We need the insulating deck on which three rows of facing breakers stand. Datum: the middle row, on top of two live bars, 35 x 6 mm at x = ±54. A moulded floor lies level with their undersides, and between them rises level with their tops; rails below it take 10-32 screws at x = ±105. Rows repeat at 19.05 mm, decks at 57.15 mm.

Each row's connector is 14 mm wide, within x = ±42 above the bars, with its top at z = 21.5 and a 2.9 mm screw head at x = 0. Neighbours are opposite lines and need 19 mm of air. Screw heads on the bars reach z = 8.2.

A breaker's nose, 16.5 mm wide, covers x = 19 to 50; from there to 98 its case fills the pitch. It sits at z = 12.7, and clips to a 3.8 mm bar at x = 90, z = 16. Push: 160 N. Faults part the bars with 535 N/m. Indoors; 28,000 a year.

Breaker seats, clip bars and the walls between live connectors all have to keep their places to each other, so I mould them as one piece. Glass-filled, flame-retardant PBT gives the stiffness and insulation.

Fins 2 mm thick leave bays of 17.05 mm, 0.27 mm a side for the nose. They stand 10 mm above the connectors: the air path from pad to pad is 2 x 10 + 1.5 = 21.5 mm, and about 20 mm between screw heads. Each section begins with a fin, and the next one shuts its last bay, so the bays keep their width across the joints.

The deck's underside clears the bars' screw heads by 0.8 mm. Seat pads of 13 x 6 mm take the push at about 160 / 75 = 2.1 MPa. Ribs under the deck stand on the bars, and fences beside them hold a fault's 535 x 0.057 = 30 N.

Each clip bead stands on a thin rail. Windows beside it let the core form its underside, so the mould needs no slides.

The part in build123d (millimetres):

```python
"""Branch barrier. Three rows of the deck that traps the bars, parts the connectors and carries the breakers. z = 0 is the deck's underside, 9 mm above the tops of the bars.

It begins with a whole fin, and the next section shuts its last bay, so that all bays are equally wide."""

from math import radians, tan
from build123d import *

UP = (Align.CENTER, Align.CENTER, Align.MIN)
SIDES = (-1, 1)
PITCH, ROWS, ROWS_Y = 19.05, 21, 21
SECTION_ROWS, SECTION_GAP = 3, 0.15  # the insulation is moulded in sections
ROW_Y = [ROWS_Y + ((ROWS - 1) / 2 - k) * PITCH for k in range(ROWS)]
SECTION_Y, SECTION_L = ROW_Y[1::SECTION_ROWS], SECTION_ROWS * PITCH - SECTION_GAP
SECTION_ROW_Y = [y - SECTION_Y[0] for y in ROW_Y[:SECTION_ROWS]]
BREAKER_H, BREAKER_PLAY = 58.7, 0.6  # from its seat to its shoulders
RAIL_SCREW_X = 105
RAIL_Z = 35
WALL = 2.5
DRAFT = 0.6
BASE_W = 228
POCKET_R, ROOT_R = 1, 0.6
BOSS_D = 10
BUS_X, BUS_W, BUS_T = 54, 35, 6
BUS_PLAY = 0.3
BUS_Z = RAIL_Z + WALL
BUS_TOP = BUS_Z + BUS_T
DECK_IN, FENCE_X = 47, BUS_X + BUS_W / 2 + BUS_PLAY
RIB_T, RIB_H, RIB_FOOT_X, RIB_TOP_X = 2, 22.5, 51, 40  # fins between the rows, over which the pad screws keep 19 in air
SIGHT_X, SIGHT_W = (64, 71), 12
MOUNT_X, MOUNT_T, MOUNT_NECK = 90, 2.8, 2  # mounting rails, under the breakers' load ends
BEAD_D, BEAD_L, BEAD_Z = 3.8, 12, 7  # a breaker's spring clip snaps over the rail's bead
BEAD_WINDOW_X, BEAD_WINDOW_W, BARRIER_HOLE = (74.8, 94.5), 14, 5.7
SEAT_X, SEAT_PAD, SEAT_R = (DECK_IN + SIGHT_X[0]) / 2, (13, 6, 1.2), 2
FACE_Z = 117
FACE_T = 1.5
DECK_Z = FACE_Z - FACE_T - BREAKER_PLAY - BREAKER_H - SEAT_PAD[2] - WALL  # the panel's front cover, whose face is at FACE_Z, keeps the breakers on their seats


def level(z, sign=1):
    return Plane((0, 0, z), x_dir=(1, 0, 0), z_dir=(0, 0, sign))


def block(xs, ys, z, high, draft=0, mode=Mode.ADD):
    """A wall, pad or pocket between two x and two y, which rises from z (or hangs, if high is negative) with draft."""
    wide, long, lean = abs(xs[1] - xs[0]), abs(ys[1] - ys[0]), abs(high) * tan(radians(draft))
    with Locations((sum(xs) / 2, sum(ys) / 2, z + high / 2)):
        Wedge(wide, abs(high), long, lean, lean, wide - lean, long - lean, rotation=(90 if high > 0 else -90, 0, 0), mode=mode)


def rounded_block(xs, ys, z, high, r, draft=DRAFT, mode=Mode.ADD):
    """A block or pocket with all its edges rounded, but for those of the face that it starts from."""
    with BuildPart() as lump:
        block(xs, ys, z, high, draft)
        fillet(lump.edges().filter_by(lambda edge: abs(edge.center().Z - z) > r / 2), r)
    add(lump.part, mode=mode)


def outline(r, *areas):
    """These rectangles (two x, two y) as one sketch, with round corners."""
    with BuildSketch() as plan:
        for xs, ys in areas:
            with Locations((sum(xs) / 2, sum(ys) / 2)):
                Rectangle(abs(xs[1] - xs[0]), abs(ys[1] - ys[0]))
        fillet(plan.vertices(), r)
    return plan.sketch


def drafted(plan, z, high, angle=DRAFT):
    """What rises from a sketch that lies at z (or hangs, if high is negative), with draft on its sides."""
    with BuildPart() as prism:
        extrude(Pos(0, 0, z) * plan, high, dir=(0, 0, 1))
        draft(prism.faces().filter_by(Plane.XY, reverse=True), level(z, 1 if high > 0 else -1), angle)
    return prism.part


def hollows(edges, low, high):
    """Of these edges, the hollow ones whose middles lie between two heights."""
    return edges.filter_by_position(Axis.Z, low - 0.01, high + 0.01).filter_by(lambda edge: edge.is_interior)


def inside_corners(part, z):
    """The hollow edges that lie at this height."""
    return hollows(part.edges().filter_by(Plane.XY), z, z)


def span(size, middle=0):
    return middle - size / 2, middle + size / 2


def handed(side, pair):
    return side * pair[0], side * pair[1]


def pegs(places, d, high, draft=DRAFT, mode=Mode.ADD):
    """Drafted bosses or cored holes, which rise from these places (or hang, if high is negative)."""
    with Locations(*places):
        Cone(d / 2, d / 2 - abs(high) * tan(radians(draft)), abs(high), rotation=(0 if high > 0 else 180, 0, 0), align=UP, mode=mode)


def fin(foot_x, top_x, high, t, r=0):
    """A drafted wall along x with sloping shoulders, which stands on z = 0."""
    with BuildPart() as wall:
        with BuildSketch(Plane.XZ) as face:
            Polygon((-foot_x, 0), (foot_x, 0), (top_x, high), (-top_x, high), align=None)
            if r:
                fillet(face.vertices().group_by(Axis.Y)[-1], r)
        extrude(amount=t, both=True)
        block(span(BASE_W), span(t), 0, high, DRAFT, Mode.INTERSECT)
    return wall.part


def cross_rib(y):
    """Between two rows: a fin that stands on the bars and parts the connectors, and runs on under each deck as a rib."""
    block(span(2 * BEAD_WINDOW_X[1]), span(RIB_T, y), 0, BUS_TOP - DECK_Z, DRAFT)
    add(Pos(0, y) * fin(RIB_FOOT_X, RIB_TOP_X, RIB_H, RIB_T))


def bead_windows():
    """The ways through the deck, on both sides of a mounting rail, by which the underside of its bead is moulded."""
    inner, outer = span(MOUNT_NECK, MOUNT_X)
    with BuildPart() as windows:
        for side in SIDES:
            for xs in ((BEAD_WINDOW_X[0], inner), (outer, BEAD_WINDOW_X[1])):
                for y in SECTION_ROW_Y:
                    rounded_block(handed(side, xs), span(BEAD_WINDOW_W, y), 0, BEAD_Z, ROOT_R)
    return windows.solids()


to_base, edge, long = BUS_Z - DECK_Z, BASE_W / 2, span(SECTION_L + PITCH)
start = SECTION_ROW_Y[-1] - (PITCH + RIB_T) / 2
with BuildPart() as ends:
    for high in (to_base, RIB_H):
        block(span(2 * BASE_W), (start, start + SECTION_L), 0, high, DRAFT)
with BuildPart() as barrier:
    block((0, edge), long, 0, WALL)
    for x in (FENCE_X, edge - RIB_T):
        block((x, x + RIB_T), long, 0, to_base, DRAFT)
    pegs([(RAIL_SCREW_X, 0, 0)], BOSS_D, to_base)
    block(span(MOUNT_T, MOUNT_X), long, 0, BEAD_Z, DRAFT)
    with BuildSketch(level(WALL)), Locations(*[(SEAT_X, y) for y in SECTION_ROW_Y]):
        RectangleRounded(*SEAT_PAD[:2], SEAT_R)
    extrude(amount=SEAT_PAD[2])
    mirror(about=Plane.YZ)
    for y in SECTION_ROW_Y:
        cross_rib(y - PITCH / 2)
    fences = hollows(barrier.edges().filter_by_position(Axis.X, *span(2 * MOUNT_X)), BUS_TOP - DECK_Z, -ROOT_R)
    fillet(inside_corners(barrier, 0) + fences, ROOT_R)
    fillet(inside_corners(barrier, WALL), ROOT_R)
    # Between the fins the deck is open for the connectors
    for y in SECTION_ROW_Y:
        bay = outline(ROOT_R, (span(2 * DECK_IN), span(PITCH - RIB_T, y)))
        for high in (BUS_TOP - DECK_Z, RIB_H):
            add(drafted(bay, 0, high, -DRAFT), mode=Mode.SUBTRACT)
    add(ends.part, mode=Mode.INTERSECT)
    pegs([(side * RAIL_SCREW_X, 0, to_base) for side in SIDES], BARRIER_HOLE, WALL - to_base, mode=Mode.SUBTRACT)
    add(bead_windows(), mode=Mode.SUBTRACT)
    # For each breaker: the core under its seat pad, a sight window, and the bead for its clip
    for side in SIDES:
        for y in SECTION_ROW_Y:
            rounded_block(span(SEAT_PAD[0] - SEAT_R, side * SEAT_X), span(SEAT_PAD[1] - SEAT_R, y), 0, SEAT_PAD[2], POCKET_R, mode=Mode.SUBTRACT)
            extrude(outline(ROOT_R, (handed(side, SIGHT_X), span(SIGHT_W, y))), WALL, dir=(0, 0, 1), mode=Mode.SUBTRACT)
            with Locations((side * MOUNT_X, y, BEAD_Z)):
                Cylinder(BEAD_D / 2, BEAD_L, rotation=(90, 0, 0))

result = barrier.part
```
